Needed: 800 a year of the key for a four-key fidget clicker. A thumb tips it between two positions. Sizes in mm from the middle of its pivot axis (x), key level, z toward the finger.

- Well: 14.4 wide; ends are arcs of 11.7 radius, with a 22.5 long mouth whose rim is at z 3.8.
- Pivots: steel dowels, 2 x 5 (length ±0.25), resting on posts that span 7.2 to 9.0 from centre; slots end at 9.15.
- Floor: flat, at z -6.4. The key stops on it at 22° each way.
- Detent: a 4 x 2 roller on a 1.5 x 10 axle along x, centred at z -6.4. A 4 mm ball rides over it, pushed by a spring 4 across, 10 long free and 8 at rest, when the ball's centre is 2.73 from the pivot and the spring's end 1.41. The ball must stay in while the spring is free.
- 80 N on the middle of a smooth finger face; end travel at least 5. No grease; up to 45 °C.

The smooth face settles the print direction: PLA, finger face on the bed. The sides and ends then flare gently upward, and the spring's bore stands upright and open.

The bore is 4.4 mm, the ball plus 0.4, and ends 2.2 mm under the face. It crosses the pivot axis, so each side has its own blind pin hole, drilled 2.05 mm wide and 3.65 mm deep. The longest dowel, standing out 1.7 mm, goes in 3.55 mm. Under 37.5 N a pin, the hole sees about 31 MPa at its mouth with a 5 mm dowel.

Bosses round the holes measure 14.1 mm across and take the side thrust; the flanks stay at least 0.25 mm off the well. The ends follow the well's arcs, which keeps the gap narrow as the key turns.

Two flats, 22° either way and 6.4 mm from the axis, land within about a degree of square on the floor. Between them a nose of 5.3 mm radius lengthens the bore to hold the ball at assembly, with a slot through it for the roller.

CAD program (CadQuery, mm):

```python
"""Rocker."""

from math import asin, cos, degrees, radians, sin, sqrt
import cadquery as cq

FLOOR_T = 3.2
WELL_W = 14.4
PIVOT_Z, TILT = 9.6, 22
KEY_W, KEY_TOP, KEY_EDGE = 13.6, 8.8, 0.3  # KEY_EDGE: the bevel round the finger face
KEEL = 4.6  # underside, below the pivot
KEY_ROWS = [  # z, width, length, corner radius
    (-KEEL, 13, 20.2, 2),
    (0, KEY_W, 22.2, 2),
    (3.4, 13.2, 21, 1.8),
    (6.4, 12.4, 18.4, 1.4),
    (KEY_TOP, 11.5, 15.5, 1),
]
PIN_HOLE_D = 2.05
PIN_PLAY = 0.3
PIN_OUT = 1.7  # from its boss, set within 0.05 by a gauge while the pin is glued
PIN_HOLE_L = 3.65  # deeper than the longest pin (0.25 over) goes in
BOSS_D, BOSS_EDGE = 5, 0.5  # a boss round each pin, with a 45 degree lead-in
BALL_D, BORE_D = 4, 4.4
ROLLER_D = 4
ROLLER_W = 2
ROLLER_GAP = 0.3
SPRING_D = 4
WIRE = 0.5
SPRING_FITTED = 8
NOSE_R, NOSE_W = 5.3, 8  # the nose lengthens the bore, so that it holds the ball while the spring is still free
DRILL_POINT = 0.3  # length of a drill's point, over its diameter
DROP = PIVOT_Z - FLOOR_T  # pivot to floor, and so to the roller's axis and the rocker's stop faces
REACH = (BALL_D + ROLLER_D) / 2  # roller's axis to ball's centre
CONTACT = degrees(asin(DROP * sin(radians(TILT)) / REACH))  # at rest, between the bore and the roller's push
BALL_REST = DROP * cos(radians(TILT)) - REACH * cos(radians(CONTACT))
SPRING_Z = sqrt((BALL_D / 2) ** 2 - (SPRING_D / 2 - WIRE) ** 2) - BALL_REST  # the ball nests in the end coil
BORE_TOP = SPRING_Z + SPRING_FITTED
BOSS_END = (WELL_W - PIN_PLAY) / 2  # the bosses keep the rocker's sides off the well's walls
PIN_END = BOSS_END + PIN_OUT

# where the roller passes
half = ROLLER_D / 2 + ROLLER_GAP
inner, outer = DROP - half, DROP + half
s, c = sin(radians(TILT)), cos(radians(TILT))
track = (
    cq.Workplane("YZ")
    .moveTo(-outer * s, -outer * c)
    .threePointArc((0, -outer), (outer * s, -outer * c))
    .threePointArc((DROP * s + half * c, -DROP * c + half * s), (inner * s, -inner * c))
    .threePointArc((0, -inner), (-inner * s, -inner * c))
    .threePointArc((-DROP * s - half * c, -DROP * c + half * s), (-outer * s, -outer * c))
    .close()
    .extrude(ROLLER_W / 2 + ROLLER_GAP + PIN_PLAY / 2, both=True)
)

bosses = (
    cq.Workplane("YZ")
    .circle(BOSS_D / 2)
    .extrude(BOSS_END, both=True)
    .edges("%CIRCLE")
    .chamfer(BOSS_EDGE)
)

rows = [
    cq.Sketch()
    .rect(width, length)
    .vertices()
    .fillet(corner)
    .moved(cq.Location((0, 0, z)))
    .faces()
    .val()
    .outerWire()
    for z, width, length, corner in KEY_ROWS
]
rocker = (
    cq.Workplane(obj=cq.Solid.makeLoft(rows))
    .faces(">Z")
    .edges()
    .chamfer(KEY_EDGE)
    .union(bosses)
)

# Two stop faces, each flat on the floor at one end of the swing
above_floor = cq.Workplane("XY", origin=(0, 0, -DROP)).box(40, 40, 40, centered=(True, True, False))
for side in (-1, 1):
    rocker = rocker.intersect(above_floor.rotate((0, 0, 0), (1, 0, 0), side * TILT))

# The nose, the roller's track through it and the spring's bore
nose = cq.Workplane("YZ").circle(NOSE_R).extrude(NOSE_W / 2, both=True)
bore = cq.Workplane("XY", origin=(0, 0, -DROP)).circle(BORE_D / 2).extrude(DROP + BORE_TOP)
rocker = rocker.union(nose).cut(track).cut(bore)

# Blind holes for the pivot pins
bottom, radius = BOSS_END - PIN_HOLE_L, PIN_HOLE_D / 2
pin_hole = (
    cq.Workplane("XY")
    .polyline([(bottom - DRILL_POINT * PIN_HOLE_D, 0), (PIN_END, 0), (PIN_END, radius), (bottom, radius)])
    .close()
    .revolve(360, (0, 0, 0), (1, 0, 0))
)
rocker = rocker.cut(pin_hole).cut(pin_hole.mirror("YZ"))

result = rocker
```
